The small motors of a camera head drive through a slipping clutch, and this is its output gear. Heights are from the motor's face.

It turns on a 6.96 mm journal of the clutch hub and inside a bronze sleeve, bore 12.7 mm, which ends at 22 mm. Below it lies a friction washer, 7 x 12.5 mm, with its top at 16.8 mm. From above, a 10 mm thrust plate that turns with the hub presses on it at 21.3 mm. Three disc springs of 10 mm, a washer and an M3 screw follow, up to 27.2 mm; the springs push with 205 N. Three screw heads on a 17 mm circle stand up to 24 mm.

The mating gears are module 1, 20°, with teeth between 25 and 28.8 mm, and the ratio was set for 18 teeth. The clutch slips at 0.5 N m. Dry air, light grease. Quantity 120 a year.

Friction has to act on both faces of the pinion. They lie at mean radii of about 5.0 and 4.3 mm, so 205 N slips at 0.5 N m with a friction of 0.26. Greased faces give only about 0.1, and would slip near 0.2 N m. So hub, pinion, washer and plate are degreased, and their friction faces stay dry. Grease goes only on the teeth and, as a thin smear, on the upper half of the lower body, which turns in the sleeve whenever the motor runs. Whether the dry faces give 0.26, and keep it with grease so near, needs a test. I make the pinion of 42CrMo4, because it rubs on journal, sleeve and plate. Friction face and 7 mm bore are turned in one chucking, so the face runs true, and the teeth are hobbed.

The lower body, 12.64 mm across, runs in the sleeve and takes the gear force there, not on the motor's shaft. The teeth begin at 24.8 mm, 0.8 above the screw heads, and are 4 mm wide to cover the mating gear.

A 10.5 mm counterbore goes down from the top to 21.3 mm. Plate, springs and screw sink into it, so the clutch adds no height. Between it and the tooth roots 2.5 mm of wall remain.

The part in CadQuery (millimetres):

```python
"""Clutch pinion."""

import math
import cadquery as cq


def gear_teeth(module, teeth, backlash, z0, z1):
    """Involute teeth of 20 degrees on a thin rim; one tooth points along +x."""
    pitch = module * teeth / 2
    base, root, tip = pitch * math.cos(math.radians(20)), pitch - 1.25 * module, pitch + module

    def involute(r):
        a = math.acos(min(base / r, 1))
        return math.tan(a) - a

    def half(r):
        return (math.pi * module / 2 - backlash) / (2 * pitch) + involute(pitch) - involute(r)

    def point(r, a):
        return (r * math.cos(a), r * math.sin(a))

    start = max(base, root)
    radii = [start + (tip - start) * (k / 4) ** 1.5 for k in range(5)]
    step = 2 * math.pi / teeth

    rim = cq.Workplane("XY", origin=(0, 0, z0)).circle(root - 0.4)
    rim = rim.moveTo(*point(root, -half(start)))
    for k in range(teeth):
        a = k * step
        if root < start:
            rim = rim.lineTo(*point(start, a - half(start)))
        rim = rim.spline([point(r, a - half(r)) for r in radii[1:]], includeCurrent=True)
        rim = rim.threePointArc(point(tip, a), point(tip, a + half(tip)))
        rim = rim.spline([point(r, a + half(r)) for r in radii[-2::-1]], includeCurrent=True)
        if root < start:
            rim = rim.lineTo(*point(root, a + half(start)))
        rim = rim.threePointArc(point(root, a + step / 2), point(root, a + step - half(start)))
    return rim.close().extrude(z1 - z0)


PINION_TEETH = 18
SMALL_BACKLASH = 0.08
CLUTCH_FACE = 16
LINING = 0.8
CLUTCH_R = 6.32
PINION_FLOOR = 21.3
PINION_RIM = (24.8, 28.8)
# the blank stays just inside the root circle: the teeth are added round it
PINION_CORE = PINION_TEETH / 2 - 1.25 - 0.2
PINION_SECTION = [
    (3.8, CLUTCH_FACE + LINING),
    (CLUTCH_R, CLUTCH_FACE + LINING),
    (CLUTCH_R, PINION_RIM[0]),
    (PINION_CORE, PINION_RIM[0]),
    (PINION_CORE, PINION_RIM[1]),
    (5.25, PINION_RIM[1]),
    (5.25, PINION_FLOOR),
    (3.5, PINION_FLOOR),
    (3.5, CLUTCH_FACE + LINING + 0.3),
]

pinion = (
    cq.Workplane("XZ")
    .polyline(PINION_SECTION)
    .close()
    .revolve(360, (0, 0, 0), (0, 1, 0))
    .union(gear_teeth(1, PINION_TEETH, SMALL_BACKLASH, *PINION_RIM))
)

result = pinion
```
